Design the sheet from which a small servo motor's stator iron is stacked. The stator is a ring of twelve separate teeth at 30 degrees, each wound on its own before the ring is closed. From the motor's axis: the rotor is 27 mm across and 28 mm long and needs a 0.5 mm running gap; the aluminium frame has a 55 mm bore, is shrunk on hot, and must still grip at 100 C.

Each tooth carries 72 turns of wire, 0.51 mm over its enamel, behind a creased film liner 0.125 mm thick, and a plastic end piece with a 1.5 mm peg at 25.3 mm radius. The field in the gap reaches about 1 T and changes at up to 500 Hz. The ring has to hold together while it is handled. A year's motors take 57.6 million sheets.

At 500 Hz eddy currents rule out thick sheet, so this is 0.35 mm M270-35A; 80 sheets make 28 mm. They have no interlock, so their varnish bonds them into one solid tooth. At 57 million a year the sheet is blanked in a fast progressive die, which drops each one through; a compound die would have to clear it from the tool at every stroke.

The tooth is 4.6 mm wide. Even if it gathered 1 T over its whole 7.3 mm pitch it would carry 1 × 7.3 / 4.6 = 1.6 T, about the knee of this steel, and the rest of the pitch is left for copper. A 6.2 mm shoe at the bore collects the flux and keeps the coil in.

One edge of the yoke has a round rib 1.4 mm across, with its centre 0.55 mm beyond the edge; the other has the matching groove with 0.02 mm of play all round. The groove is undercut, so segments slide together endwise and can't be pulled apart sideways.

The outside is 55.08 mm, 0.08 mm over the frame's bore, to leave grip when the aluminium is hot. Small round reliefs at the slot's root take the liner's crease, and a 1.7 mm hole takes the peg.

The model, in build123d:

```python
"""Lamination."""

import math
from build123d import *

STATOR_BORE = 55
TEETH = 12
SHEET_T = 0.35
STATOR_GRIP = 0.08  # shrink fit in the frame, of which 0.03 is left at 100 C
STATOR_R, STATOR_IN_R = (STATOR_BORE + STATOR_GRIP) / 2, 14
TOOTH_WIDE, SLOT_IN, SLOT_OUT, SLOT_RELIEF = 4.6, 15.2, 23.5, 0.3
SHOE_WIDE, SHOE_BACK = 6.2, 14.4
JOINT_AT_R, JOINT_RIB, JOINT_REACH, JOINT_PLAY, JOINT_BLEND = 25.9, 0.7, 0.55, 0.02, 0.2
PEG_AT_R = 25.3
PEG_HOLE = 1.7


def polar(radius, degrees):
    return radius * math.cos(math.radians(degrees)), radius * math.sin(math.radians(degrees))


def segment_wedge():
    with BuildSketch() as wedge:
        Polygon((0, 0), polar(STATOR_BORE, -180 / TEETH), polar(STATOR_BORE, 180 / TEETH), align=None)
    return wedge.sketch


def slot_outline():
    """The half slot on each side of the tooth."""
    slot = [(SHOE_WIDE, SHOE_WIDE / 2), (SHOE_BACK, SHOE_WIDE / 2), (SLOT_IN, TOOTH_WIDE / 2), (SLOT_OUT, TOOTH_WIDE / 2), (SLOT_OUT, SLOT_OUT), (SHOE_WIDE, SLOT_OUT)]
    with BuildSketch() as slots:
        Polygon(*slot, align=None)
        mirror(about=Plane.XZ)
        add(segment_wedge(), mode=Mode.INTERSECT)
    return slots.sketch


with BuildPart() as lamination:
    with BuildSketch() as sheet:
        Circle(STATOR_R)
        Circle(STATOR_IN_R, mode=Mode.SUBTRACT)
        add(segment_wedge(), mode=Mode.INTERSECT)
        add(slot_outline(), mode=Mode.SUBTRACT)
        # Room for the liner's crease
        with Locations((SLOT_OUT, 0)), GridLocations(0, TOOTH_WIDE, 1, 2):
            Circle(SLOT_RELIEF, mode=Mode.SUBTRACT)
        # The rib on one edge of the yoke slides into the undercut groove of the next segment, so that the ring holds together
        for side, radius, mode in ((1, JOINT_RIB, Mode.ADD), (-1, JOINT_RIB + JOINT_PLAY, Mode.SUBTRACT)):
            with Locations(Rot(Z=side * 180 / TEETH) * Pos(JOINT_AT_R, JOINT_REACH)):
                Circle(radius, mode=mode)
            fillet(sheet.vertices().sort_by_distance((*polar(JOINT_AT_R, side * 180 / TEETH), 0))[:2], JOINT_BLEND)
        with Locations((PEG_AT_R, 0)):
            Circle(PEG_HOLE / 2, mode=Mode.SUBTRACT)
    extrude(amount=SHEET_T)

result = lamination.part
```
